A leaf spring of 50 x 4 mm is held at its middle against the underside of a rocking block, and carries a robot's wheel at each end. Your part closes that joint from below.

Measure from the joint's centre. The block's flat seat is 40 mm wide and reaches 24 mm fore and aft. It has four M8 threads, 10 mm to each side and 16 mm fore and aft. An 8 mm dowel, pressed into the block, ends flush with the spring's underside and must not fall out if it works loose.

At worst the spring bends with 92 N m at the edge of the seat and must stay flat between the screws. Its underside is 123 mm above the road, and nothing, screw heads included, may hang below 100 mm. Stones and salt water hit this place. We build 100 robots a year with two such joints each.

The joint holds by clamping, so the part must spread the force of four screws over the spring. A flat plate does it. Holding 92 N m over the 8 mm from the seat's edge to the nearest screws takes 11.5 kN, which two M8 screws at about 15 kN each can supply.

I make it 6 mm thick, half as thick again as the spring. With 8 mm socket heads it ends 109 mm above the road. It is 40 mm wide like the seat and 52 mm long, so it backs the spring slightly past both edges.

Four 9 mm holes clear the screws. There is none at the centre, so the plate also shuts the dowel in.

Mild steel S235 is cheap and stands up to stones. The outline and holes are laser-cut in one go; tumbling takes off the burrs and a zinc flake coat, about 0.01 mm thick, protects it. Powder coating won't do here: it is often 0.08 mm thick and creeps under the screw heads, while 15 kN stretches such short screws by only some 0.03 mm, so they would lose much of their force.

CAD program (CadQuery, mm):

```python
"""Leaf plate."""

import cadquery as cq

CLEAR = {3: 3.4, 4: 4.5, 5: 5.5, 6: 6.6, 8: 9}
BLOCK_W = 40
PLATE_L, PLATE_T, PLATE_SCREWS = 48, 6, [(x, y) for x in (-10, 10) for y in (-16, 16)]

plate = (
    cq.Workplane("XY")
    .box(BLOCK_W, PLATE_L + 4, PLATE_T, centered=(True, True, False))
    .edges("|Z")
    .fillet(4)
    .faces(">Z")
    .workplane(origin=(0, 0, PLATE_T))
    .pushPoints(PLATE_SCREWS)
    .hole(CLEAR[8])
)

result = plate
```
